- Outer cover for the far side of a palletizing robot's turning body. Datum: waist axis, floor and middle plane.
- The frame's wall is 214 mm out, 793 long, and reaches 1,050 mm high. For symmetry the cover is as deep as the opposite one, whose equipment reaches 283 mm.
- The arm moves in an open slot, 160 mm to each side of the middle plane.
- The round neck, 336 across, passes the lower edge.
- A lifting block, 32 wide, rises through the top 203 mm behind the axis, up to 200 mm out. The cover must come off past it, sliding 12 mm back first.
- Two screws in the wall, 98 mm behind the axis at heights 254 and 290, must be reachable with the cover on.
- Four posts, 28 mm across, are glued to the inside of the cover's flat: 398 mm behind the axis at heights 690 and 860, 230 mm ahead of it at 620, and 98 mm behind it at 358. The first three hook into the wall; the last carries a tab, which the two screws hold.
- Motors warm the inside.
- 200 a year; knocks from cartons.

At 200 a year a cover over 900 mm long cannot pay for an injection mould. Vacuum forming needs one single-sided tool, and ABS takes knocks. The wall is drawn 4 mm thick. The tray's surface is about 0.97 m² and its opening 0.75 m², so a 4 mm sheet would thin to 3.1 mm on average. The sheet is therefore 5 mm, which leaves 3.9 mm, and is formed over a male tool, so that the inside keeps its place.

The shape is a shallow tray, from the slot at 160 mm out to a flat panel at 290 mm. Its inside, at 286 mm, clears the 283 mm asked. The rim has 3 mm of draft over 55 mm and a wide bevel leads to the panel, so the sheet stretches evenly and leaves the tool. Edges have radii of 20 and 25 mm. Three raised ribs, 5 mm high, stiffen the large flat.

The openings are routed afterwards. Three vents, 204 × 18 mm, let air in low down, and two of them lie in front of the wall screws. A notch 172 mm out clears the neck by 4 mm. The notch for the lifting block is 48 mm wide, for the 12 mm slide, and open to the slot.

The part in CadQuery (millimetres):

```python
"""Far shell."""

import math
import cadquery as cq

WALL_Y = 200
RIM = [(-432, 161, 35), (-492, 338, 40), (-492, 1068, 110), (-120, 1068, 130), (435, 768, 120), (435, 350, 40), (400, 258, 60), (303, 161, 35)]
PANEL = [(-416, 336, 25), (-424, 359.6, 30), (-424, 905, 55), (-180, 905, 70), (272, 660.7, 50), (272, 364, 30), (266.3, 349, 30), (253.3, 336, 25)]
SLOT_Y, RIM_Y, PANEL_Y, RIM_DRAFT, RIM_R, PANEL_R, SHELL_T = 160, 215, 290, 3, 20, 25, 4
RIB_Z, RIB_PITCH, RIB_H, RIB_R, RIB_BEND = 388, 62, 5, 28, 26
VENT, VENT_X, VENT_Z, VENT_PITCH = (204, 18), -8, 218, 36
SHELL_SLIDE = 12
NECK_CLEAR = 172
EYE_X = -203
EYE_NECK = 32
NEAR = cq.Vector(0, -1, 0)


def side(y, x=0, z=0):
    """The plane of a side view: the sketch's x and y are the robot's x and z."""
    return cq.Workplane("XZ", origin=(x, y, z))


def rounded(plane, corners):
    """An open line on a workplane through corners (x, y, radius)."""
    spots, path = [cq.Vector(*c[:2]) for c in corners], plane
    for k, (spot, corner) in enumerate(zip(spots, corners)):
        back, on = (spots[k - 1] - spot).normalized(), (spots[(k + 1) % len(spots)] - spot).normalized()
        r, half = corner[2], back.getAngle(on) / 2
        start = spot + back * (r / math.tan(half)) if r else spot
        path = path.lineTo(start.x, start.y) if k else path.moveTo(start.x, start.y)
        if r:
            middle = spot + (back + on).normalized() * (r / math.sin(half) - r)
            end = spot + on * (r / math.tan(half))
            path = path.threePointArc((middle.x, middle.y), (end.x, end.y))
    return path


def shifted(corners, by, closed=True):
    """Corners (x, y, radius) moved to the left of their way: outward, for a clockwise outline."""
    spots, moved = [cq.Vector(*c[:2]) for c in corners], []
    for k, (spot, corner) in enumerate(zip(spots, corners)):
        ways = [(b - a).normalized() for a, b, there in ((spots[k - 1], spot, k > 0), (spot, spots[(k + 1) % len(spots)], k < len(spots) - 1)) if closed or there]
        left = [cq.Vector(-w.y, w.x) for w in (ways[0], ways[-1])]
        spot = spot + (left[0] + left[1]) * (by / (1 + left[0].dot(left[1])))
        moved.append((spot.x, spot.y, corner[2] and corner[2] - math.copysign(1, ways[0].cross(ways[-1]).z) * by))
    return moved


def bevels():
    """For each side of the shell: its direction, and the slope of the bevel between rim and panel."""
    rim, panel = ([cq.Vector(x, 0, z) for x, z, _ in corners] for corners in (RIM, PANEL))
    ways = [(b - a).normalized() for a, b in zip(rim, rim[1:] + rim[:1])]
    return ways, [math.atan2(PANEL_Y - RIM_Y, way.cross(inner - outer).Length) for way, outer, inner in zip(ways, rim, panel)]


def bevel_edge(corners, moves):
    """An outline whose straight sides are each moved by themselves, and joined again by curves."""
    ways, spots = bevels()[0], [cq.Vector(x, 0, z) for x, z, _ in corners]
    turns = [ways[k - 1].getAngle(way) for k, way in enumerate(ways)]
    sides = [[spots[j] + move + way * (sense * corners[j][2] * math.tan(turns[j] / 2)) for j, sense in ((k, 1), ((k + 1) % len(ways), -1))] for k, (way, move) in enumerate(zip(ways, moves))]
    edges = []
    for k, (start, end) in enumerate(sides):
        last = sides[k - 1][1]
        handle = (start - last).Length / (3 * math.cos(turns[k] / 4) ** 2)
        edges += [cq.Edge.makeBezier([last, last + ways[k - 1] * handle, start - ways[k] * handle, start]), cq.Edge.makeLine(start, end)]
    return cq.Wire.assembleEdges(edges)


def shell_body(inset, edge):
    """The near shell as a solid, inset evenly from its outside, from the plane y = -edge out to its flat panel."""
    lean, top, (ways, slopes) = RIM_DRAFT / (RIM_Y - SLOT_Y), PANEL_Y - inset, bevels()
    rim = rounded(side(-edge), shifted(RIM, lean * (RIM_Y - edge) - inset)).close().val()
    normals = [((NEAR * lean - way.cross(NEAR)).normalized(), NEAR * math.cos(slope) - way.cross(NEAR) * math.sin(slope)) for way, slope in zip(ways, slopes)]  # of rim and bevel
    crease = bevel_edge(shifted(RIM, -inset), [NEAR * RIM_Y - ((a + b) * (1 / (1 + a.dot(b))) + way.cross(NEAR)) * inset for way, (a, b) in zip(ways, normals)])
    panel = bevel_edge(PANEL, [NEAR * top + way.cross(NEAR) * (inset * math.tan(slope / 2)) for way, slope in zip(ways, slopes)])
    body = cq.Workplane(obj=cq.Solid.makeLoft([rim, crease, panel], True))
    for y, r in ((RIM_Y - inset / 2, RIM_R), (top, PANEL_R)):
        body = body.edges().filter(lambda e: abs(e.Center().y + y) < 1 and e.BoundingBox().ylen < 2).fillet(r - inset)

    plan = [(RIM[5][0] + lean * RIM_Y, 0, 0), (RIM[5][0], -RIM_Y, RIB_BEND), (PANEL[5][0], -PANEL_Y, RIB_BEND), (PANEL[1][0], -PANEL_Y, RIB_BEND), (RIM[1][0], -RIM_Y, RIB_BEND), (RIM[1][0] - lean * RIM_Y, 0, 0)]
    spine = rounded(cq.Workplane("XY"), shifted(plan, RIB_H - RIB_R, False)).wire().val()
    rib = cq.Solid.sweep(cq.Wire.makeCircle(RIB_R - inset, spine.positionAt(0), spine.tangentAt(0)), [], spine)
    ribs = cq.Workplane("XY").newObject([rib.translate(cq.Vector(0, 0, RIB_Z + k * RIB_PITCH)) for k in range(3)])
    return body.union(ribs).intersect(side(-edge).rect(3000, 3000).extrude(PANEL_Y))


EYE_NOTCH_Y = WALL_Y + 2
NECK_NOTCH = 2 * math.sqrt(NECK_CLEAR**2 - SLOT_Y**2) + 10


def vents():
    return (
        side(-RIM_Y, VENT_X, VENT_Z + VENT_PITCH)
        .rarray(1, VENT_PITCH, 1, 3)
        .rect(*VENT)
        .extrude(PANEL_Y - RIM_Y)
        .edges("|Y")
        .fillet(5.5)
    )


def eye_notch():
    """Open to the slot, so that the shell comes off past the lifting block."""
    return side(-SLOT_Y, EYE_X + SHELL_SLIDE / 2, RIM[2][1]).rect(EYE_NECK + 4 + SHELL_SLIDE, 60).extrude(EYE_NOTCH_Y - SLOT_Y)


def make_near_shell():
    return (
        shell_body(0, SLOT_Y)
        .cut(shell_body(SHELL_T, SLOT_Y - 2))
        .cut(vents())
        .cut(side(-SLOT_Y, 0, RIM[0][1]).rect(NECK_NOTCH, 30).extrude(NECK_CLEAR - SLOT_Y))  # for the neck
        .cut(eye_notch())
    )


result = make_near_shell().mirror("XZ")
```
